A chiller draws its cooling air through a washable woven mesh. Design the frame that holds this mesh behind the louvre panel; users take the panel off and then pull the filter out, all without tools.

Datum: middle of the air opening, on the seat. The opening is 144 mm wide and 268 high; the seat runs along both sides of it. Two magnets, 6 mm in diameter and reaching 14 mm forward of the seat, stand at x 0, 142 mm above and below the middle. They are free to carry the filter. Guide posts 17 mm in diameter stand at (±81, ±142).

The louvre panel encloses a space of x ±90, from 153.5 below to 150.5 above the middle and 14 deep. Its slats reach to 4.5 mm from the seat, between heights −132 and 108.

The filter is rinsed in water. Yearly need: 1,500.

Air area comes first: three windows of 140 × 84 mm give 35,300 mm², or 91% of the opening. Two 6 mm crossbars support the mesh between them.

The frame is PP, injection moulded round the mesh, whose edges lie 3 mm inside the bars. No glue has to survive washing. It is 2.5 mm thick, which leaves 2 mm to the slats, and 152 mm wide, so each side rests on 4 mm of seat.

The filter hangs on the upper magnet in a 6.6 mm hole. The lower hole is 8.4 mm and only steadies it, so scatter in the moulding's shrinkage over 284 mm does not make it jam. The corners are notched to clear the guide posts by 1 mm.

A finger grip 24 mm wide stands 9 mm proud, at height 140. That is above the slats, where the louvre panel leaves room, and it sits 35 mm to one side of the magnet so that fingers can reach it.

The model, in OpenSCAD:

```openscad
// Filter frame, laid flat: the origin is the brief's datum, y is height and z points forward from the seat.

$fn = 96;

FLOOR = 50;
SPLIT = 356;
PLATE = 2;
DECK = FLOOR + PLATE;
GUIDE_D = 17;
FILM = 0.3;
FRAME_Z = [62, 346];  // magnets and guide posts, above the ground; the opening's middle is at CORE_Z
FRONT_SCREWS = [for (x = [-81, 81], z = FRAME_Z) [x, z]];
CORE_Z = (DECK + SPLIT) / 2;
FILTER = [152, 300];
FILTER_THICK = 2.5;
FILTER_BAR = 6;
MAGNET_D = 6;
eps = 0.01;

module rounded_rectangle(width, height, r) {
    offset(r = r)
        square([width - 2 * r, height - 2 * r], center = true);
}

module filter_mesh() {
    translate([0, 0, -eps])
        linear_extrude(FILM + eps)
            rounded_rectangle(FILTER[0] - FILTER_BAR, FILTER[1] - 5 * FILTER_BAR, 2);
}

w = FILTER[0] - 2 * FILTER_BAR;
h = (FILTER[1] - 8 * FILTER_BAR) / 3;

module frame_profile() {
    difference() {
        rounded_rectangle(FILTER[0], FILTER[1], 4);
        for (i = [-1:1])
            translate([0, i * (h + FILTER_BAR)])
                rounded_rectangle(w, h, 3);
        play = [1.2, 0.3];
        for (i = [0:1])
            translate([0, FRAME_Z[i] - CORE_Z])
                circle(MAGNET_D / 2 + play[i]);
        for (p = FRONT_SCREWS)
            translate([p[0], p[1] - CORE_Z])
                rounded_rectangle(GUIDE_D + 2, GUIDE_D + 2, 8);
    }
}

// finger grip
module finger_grip(length = 24, width = 2, height = 9, taper = 1) {
    r = width / 2;
    hull()
        for (side = [-1, 1])
            translate([side * (length / 2 - r), 0, -eps])
                cylinder(h = height + eps,
                         r1 = r + eps * tan(taper),
                         r2 = r - height * tan(taper));
}

difference() {
    union() {
        linear_extrude(FILTER_THICK)
            frame_profile();
        translate([35, FRAME_Z[1] - CORE_Z - 2, FILTER_THICK])
            finger_grip();
    }
    filter_mesh();
}
```
